Design the piece that carries a rear belt idler in a small gantry drive and lets the fitter tighten the belt. One sits in each rear corner, left and right mirrored; 2,000 a year in all.

Datum: an M4 thread in a flat aluminium bed; x outboard, y away from the motor.

- The idler turns on an upright post, 9.5 mm across at its foot, with an M3 thread in its underside. Its normal place is (19, 0), and the bed is open below it.
- It must move 1.25 mm each way along y, then lock.
- An M4 thread for locking is at (18, -14).
- An M3 jack screw at y = -44, 3 mm above the bed, pushes outboard from the inboard side.
- The belt pulls the post toward -y with 24 N at rest and 45 N at most, 21.7 mm above the bed.

The jack screw pushes across the direction in which the idler must move, so the plate is a bell crank: a 19 mm arm to the post and a 44 mm lever to the screw. The screw then needs only 45 x 19 / 44 = 19 N, and moves 2.3 mm for each millimetre at the idler, which makes fine setting easy.

It is laser-cut from 4.76 mm 5052-H32 sheet, thick enough to meet the jack screw 3 mm above the bed. The 10 mm wide tail sees 19 x 22 / 79 = 5 MPa where it joins the body.

The pivot hole is drilled to 4.1 mm for little play. The locking slot is 4.5 mm wide with 3 mm between its end centres, and lies square to the line from the pivot. At 22.8 mm radius the crank's swing needs 22.8 x 2.5 / 19 = 3 mm.

Nothing is countersunk, so the same plate turned over serves the other corner.

The part in CadQuery (millimetres):

```python
"""Tension plate. A bell crank about its origin: the arm carries the idler's post, and the jack screw pushes the tail. The left one lies turned over."""

import math
import cadquery as cq

M3_CLEAR = 3.4
M4_CLEAR = 4.5
BED_R = 2.4
TENSION_T, TENSION_ARM, TENSION_EDGE, TENSION_TAIL, TENSION_BODY, PIVOT_HOLE = 4.76, 19, 5, 49, (25, 22), 4.1
TENSION_CLAMP = (18, -14)
TENSION_SLIDE = 3

e, (reach, deep) = TENSION_EDGE, TENSION_BODY
plate = (
    cq.Workplane("XY")
    .polyline([(-e, e), (-e, -TENSION_TAIL), (e, -TENSION_TAIL), (e, -deep), (reach, -deep), (reach, e)])
    .close()
    .extrude(TENSION_T)
    .edges("|Z")
    .fillet(BED_R)
    .faces(">Z")
    .workplane(origin=(0, 0, 0))
    .hole(PIVOT_HOLE)
    .pushPoints([(TENSION_ARM, 0)])
    .hole(M3_CLEAR)
    .pushPoints([TENSION_CLAMP])
    .slot2D(TENSION_SLIDE + M4_CLEAR, M4_CLEAR, 90 + math.degrees(math.atan2(*TENSION_CLAMP[::-1])))
    .cutThruAll()
)

result = plate
```
